This panel stands on each side of an orchard sprayer and carries the tank's floor down to the frame. Positions are x forward of the rear axle and z above ground.

- Frame rail: outer face flush with the panel's inside, z 345 to 375.
- Three floor bearers, 30 mm square, end against it at x −245, −40 and 145, tops at z 775. The tank's floor lies on them.
- An upright post covers x 160 to 190.
- Separate strips, 3 mm thick and standing 20 mm out, are welded to the panel's outside to stiffen it: along its rear edge, along its sloping lower edge, and round the rear and top of the opening for the sprocket, down to the rail.
- Load: 1,200 N down, jolts included.
- The drive motor's sprocket, 66 mm across at x 0, z 486, is fitted from outside. Keep 75 mm free round its centre, and keep the way open below for its chain.
- Battery bolts in the rail at x −300 and −170 need spanner room.
- Two connectors with 23 mm bodies, each on four M3 screws 26 mm square, at x −168, z 728 and 654.
- A 24 mm drain hose passes at x 60, z 704.
- Twenty a year.

One flat sheet can carry the load and hold the connectors, so I laser cut it from 3 mm S235 and weld it to rail, post and bearers.

The sprocket decides the shape. An opening from x −98 to 120 rises from the bottom edge to z 580, with a 120 mm radius at its rear, and keeps 85 mm free round the sprocket's centre. That leaves two legs, which lap 24 mm onto the rail. The narrower is 37 mm wide: 1,200 N on 111 mm² is only 11 MPa. But thin sheet buckles long before it crushes. Taken as a bare strip 37 mm wide over the 370 mm from rail to bearers, hinged at both ends, the leg would fold at about 1,260 N, hardly more than the load. The strip down the opening's edge gives the margin: with it, the leg's second moment of area rises from 83 to about 7,200 mm⁴, which makes it over 80 times as stiff against folding. So the strips must be welded on before the tank is filled.

Behind the rear leg the lower edge slopes up to z 490, so the battery bolts stay open to a spanner. The top edge is level with the bearers.

Each connector gets a 24 mm hole and four M3 threads in the plate itself, so no nuts are needed inside. The drain hose has a 30 mm hole, with room for a grommet. Four more 24 mm holes lie round the opening.

The model, in FreeCAD:

```python
"""Side plate, drawn flat: x runs forward from the rear axle, y is the height above ground, z the thickness."""

import math
import FreeCAD as App
import Part
from FreeCAD import Vector

TUBE = 30
RAIL_Z = 360
RAIL_LOW = RAIL_Z - TUBE / 2
REAR_POST_X = 175
SIDE_T, SIDE_REAR, SIDE_FRONT, SIDE_KNEE_Z, SIDE_TOE = 3, -270, REAR_POST_X - 8, 490, (-135, 385)
ARCH_X, ARCH_Z, ARCH_R, ARCH_END = 22, 460, 120, 120
ARCH_HOLES, ARCH_HOLE_D = ((-115, 515), (-38, 605), (38, 622), (117, 622)), 24
RIB_W = 20
PLUG_X = -168
PLUG_Z = (728, 654)
PLUG_HOLE = 24
PLUG_SCREWS = 26
DRAIN_HOLE_AT, DRAIN_HOLE_D = (60, 704), 30
FLOOR_Z = 775


def make_side_plate():
    low = RAIL_LOW + 6
    top = ARCH_Z + ARCH_R
    c = math.sqrt(0.5)

    points = [(ARCH_X - ARCH_R, ARCH_Z), (ARCH_X - ARCH_R, low), (SIDE_TOE[0], low), SIDE_TOE, (SIDE_REAR, SIDE_KNEE_Z), (SIDE_REAR, FLOOR_Z),
              (SIDE_FRONT, FLOOR_Z), (SIDE_FRONT, low), (ARCH_END, low), (ARCH_END, top - RIB_W)]
    edges = Part.makePolygon([Vector(x, y, 0) for x, y in points]).Edges
    # rounded corner at the front end of the arch
    edges.append(Part.Arc(Vector(ARCH_END, top - RIB_W, 0),
                          Vector(ARCH_END - RIB_W + RIB_W * c, top - RIB_W + RIB_W * c, 0),
                          Vector(ARCH_END - RIB_W, top, 0)).toShape())
    edges.append(Part.LineSegment(Vector(ARCH_END - RIB_W, top, 0), Vector(ARCH_X, top, 0)).toShape())
    # wheel arch
    edges.append(Part.Arc(Vector(ARCH_X, top, 0),
                          Vector(ARCH_X - ARCH_R * c, ARCH_Z + ARCH_R * c, 0),
                          Vector(ARCH_X - ARCH_R, ARCH_Z, 0)).toShape())
    side = Part.Face(Part.Wire(edges)).extrude(Vector(0, 0, SIDE_T))

    holes = [(x, y, ARCH_HOLE_D) for x, y in ARCH_HOLES]
    holes.append((*DRAIN_HOLE_AT, DRAIN_HOLE_D))
    for z in PLUG_Z:
        holes.append((PLUG_X, z, PLUG_HOLE))
        for dx in (-PLUG_SCREWS / 2, PLUG_SCREWS / 2):
            for dy in (-PLUG_SCREWS / 2, PLUG_SCREWS / 2):
                holes.append((PLUG_X + dx, z + dy, 3))
    return side.cut([Part.makeCylinder(d / 2, SIDE_T + 2, Vector(x, y, -1)) for x, y, d in holes])


result = make_side_plate()
Part.show(result)
```
